- Fixes an M16 threaded rod to a pressing rail. The rail squares a layer of paving stones; two rods carry it and set its distance from a top bar.
- Datum: the rail's face towards the top bar. This face is 25 mm high, with a 2.5 mm wall and a 16.5 mm hole for the rod.
- The nearest nut on the rod is 35 mm from the datum, and the rail should still move at least 10 mm closer.
- One rod may take 2.8 kN of push or 0.7 kN of pull, when the rail presses at its far end.
- Welded and painted with the rail; used outdoors.
- 800 a year.

A 2.5 mm wall is too thin for an M16 thread, so the thread needs a body of its own. A round boss, welded to the face around the hole, gives it 20 mm, more than the rod's diameter. That leaves 15 mm to the nearest nut for adjustment.

The outside is 22 mm. This fits on the 25 mm face with 1.5 mm to spare above and below, where the rail's corners already round off, so the weld is fullest at the two sides, and it leaves 3 mm of steel outside the thread. The push goes through the boss's end face into the rail, so the weld mainly holds against pull and knocks.

It is turned from bright S355 bar, which welds without preheating, with 0.4 mm chamfers. The thread is cut after welding, as the heat would distort it.

The part in CadQuery (millimetres):

```python
"""Rail boss."""

import cadquery as cq

EDGE = 0.8  # twice the chamfer on the boss's outer edges
RAIL_BOSS = (22, 20)


def tapped_sleeve(size, thread):
    return (
        cq.Workplane("XY")
        .circle(size[0] / 2)
        .extrude(size[1])
        .edges("%CIRCLE")
        .chamfer(EDGE / 2)
        .cut(cq.Workplane("XY").circle(thread / 2).extrude(size[1]))
    )


def make_rail_boss():
    return tapped_sleeve(RAIL_BOSS, 16)


result = make_rail_boss()
```
